- Carries the lower run of an energy chain, and the loose cables leading to it, beside a robot's slide.
- Datum: the chain's centreline, the table's top, and a zero point along the slide.
- Cross members, 60 mm wide, support it at −480, +60 and +690 mm. Their top T-slots lie 15 mm either side of each centre.
- The chain is 50 mm wide and 26 mm high. Its fixed foot has two screw holes for M4, 12 mm either side of the centreline at +110 mm.
- At full travel the chain's bend reaches +716 mm. Cables come from a cabinet at −770 mm.
- Free width: 57 mm toward the slide, 75 mm toward the fruit trays.
- The chain must not wander sideways, nor the cables chafe.
- Humid air; five a year.

A channel guides the chain on both sides and keeps one section from end to end, so it can be sawn from stock. I choose 60 × 25 × 3 mm in 6063-T6. Its inside width is 54 mm, which leaves the chain 2 mm a side.

It runs from −700 to +730 mm. The front end lies 14 mm beyond the bend's furthest point, and the rear end catches the cables soon after they leave the cabinet.

Two M4 screws hold it, at −465 and +45 mm, where the cross members have slots. Their heads are countersunk into the 3 mm floor, so the cables lie over a flush surface. The front rests on the third cross member.

Two M4 holes tapped in the floor take the chain's foot, without nuts underneath.

CAD program (CadQuery, mm):

```python
"""Chain tray."""

import math
import cadquery as cq

CLEAR = {1.6: 1.8, 2: 2.4, 2.5: 2.9, 3: 3.4, 4: 4.5, 5: 5.5, 6: 6.6, 8: 9}
GRID = 30
DECK_CROSS_Y = (690, 60, -480)
CHAIN_ENDS = (100, -170)
CHAIN_BOLT = 12
CHAIN_FOOT = (10, 3)
CHAIN_TRAY_W, CHAIN_TRAY_H, CHAIN_TRAY_T, CHAIN_TRAY_Y = 60, 25, 3, (-700, 730)

CHAIN_TRAY_HOLES = [y - math.copysign(GRID / 2, y) for y in DECK_CROSS_Y[1:]]

length = CHAIN_TRAY_Y[1] - CHAIN_TRAY_Y[0]
floor = cq.Workplane("XY", origin=(0, 0, CHAIN_TRAY_T))

channel = floor.center(0, sum(CHAIN_TRAY_Y) / 2).rect(CHAIN_TRAY_W - 2 * CHAIN_TRAY_T, length).extrude(CHAIN_TRAY_H - CHAIN_TRAY_T)

tray = (
    cq.Workplane("XY")
    .center(0, sum(CHAIN_TRAY_Y) / 2)
    .rect(CHAIN_TRAY_W, length)
    .extrude(CHAIN_TRAY_H)
    .cut(channel)
    # Holes for ISO 10642 screws.
    .copyWorkplane(floor)
    .pushPoints([(0, y) for y in CHAIN_TRAY_HOLES])
    .cskHole(CLEAR[4], 2 * 1.12 * 4, 90)
    .copyWorkplane(floor)
    .pushPoints([(s * CHAIN_BOLT, CHAIN_ENDS[0] + CHAIN_FOOT[0]) for s in (-1, 1)])
    .hole(4)
)

result = tray
```
